A small latching relay needs its moving armature's body. It must hold a magnet of 8 x 3.8 x 14 mm between two soft-steel plates of 28 x 14 x 2 mm, pivot, and work a pusher.

Everything is measured from the pivot axis, which runs through the magnet's centre along its 14 mm side. The plates lie at each side of the magnet and must stay bare at their ends: fixed yokes reach in between them to 10 mm from the axis. The armature swings 3.7 degrees each way until plates and yokes meet.

The relay's inner walls are 12 mm above and below the centre. They are 1.5 mm thick, with 3 mm bearing holes. The pusher, 2 mm thick, stands 30 mm along the plates and 6.4 mm to one side; its slot is 3.6 mm wide.

The magnet holds with up to 520 N mm, and the plates strike the yokes at each switching. It sits near copper bars that run warm. Make 200,000 a year.

Play between magnet, plates and body would come straight off the pusher's stroke, so I mould the body round them. Glass-filled PBT is stiff and holds its size in the warmth. Plain grades of it burn, so it must be a flame-retardant one, UL 94 V-0.

The block over the magnet is 15 mm long, 10.8 wide and 17 high, which leaves 1.5 mm of plastic outside the plates. It ends 7.5 mm from the axis, 2.5 mm short of the yokes, and leaves the plates' ends bare.

The arm runs beside the plates to 30 mm. It is 12 mm high and tapers from 4 to 2.6 mm. If the full 520 N mm acts at its end, the force is 17 N and the stress where the arm leaves the block about 15 MPa, which is low for this plastic. A round end of 3.4 mm rolls in the pusher's slot with 0.2 mm of play as the angle changes.

Pivots of 2.8 mm run in the 3 mm holes. Shoulders of 4.5 mm stop 0.2 mm short of each wall. The magnet is magnetised after moulding.

The model, in CadQuery:

```python
"""Rocker."""

import cadquery as cq

DRAFT = 1
RIB_DRAFT = 0.5
PLAY = 0.2
RELAY_H = 12
RELAY_WALL = 1.5
PIVOT_D = 3
ARM = 30
ARM_Y = -6.4
ARM_H = 12
ARM_TIP_D = 3.4
IRON_T = 2
IRON_H = 14
PLATE_L = 28
MAGNET_L = 8
MAGNET_T = 3.8
POLE_TIP = 10


def rounded_plate(w, h, r):
    return cq.Sketch().rect(w, h).vertices().fillet(r)


def make_pole_plate():
    return (
        cq.Workplane("XZ")
        .placeSketch(rounded_plate(PLATE_L, IRON_H, 1))
        .extrude(IRON_T / 2, both=True)
    )


def make_magnet():
    return cq.Workplane("XY").box(MAGNET_L, MAGNET_T, IRON_H)


def armature():
    return [
        make_magnet(),
        *[make_pole_plate().translate((0, s * (MAGNET_T + IRON_T) / 2, 0)) for s in (-1, 1)],
    ]


body = (
    cq.Workplane("XY")
    .placeSketch(rounded_plate(2 * POLE_TIP - 5, MAGNET_T + 2 * IRON_T + 3, 1))
    .extrude(IRON_H / 2 + 1.5, taper=DRAFT)
)

arm_profile = (
    cq.Sketch()
    .polygon([
        (0, ARM_Y + 2),
        (0, ARM_Y - 2),
        (ARM, ARM_Y - 1.3),
        (ARM, ARM_Y + 1.3),
        (0, ARM_Y + 2),
    ])
    .push([(ARM, ARM_Y)])
    .circle(ARM_TIP_D / 2)
    .reset()
    .clean()
)
arm = cq.Workplane("XY").placeSketch(arm_profile).extrude(ARM_H / 2, taper=RIB_DRAFT)

pivot_plane = cq.Workplane("XY", origin=(0, 0, IRON_H / 2))
shoulder = pivot_plane.circle(1.5 * PIVOT_D / 2).extrude(
    RELAY_H - PLAY - IRON_H / 2, taper=DRAFT
)
pivot = pivot_plane.circle((PIVOT_D - PLAY) / 2).extrude(RELAY_H + RELAY_WALL - IRON_H / 2)

rocker = body.union(arm).union(shoulder).union(pivot).mirror("XY", union=True)
for part in armature():
    rocker = rocker.cut(part)

result = rocker
```
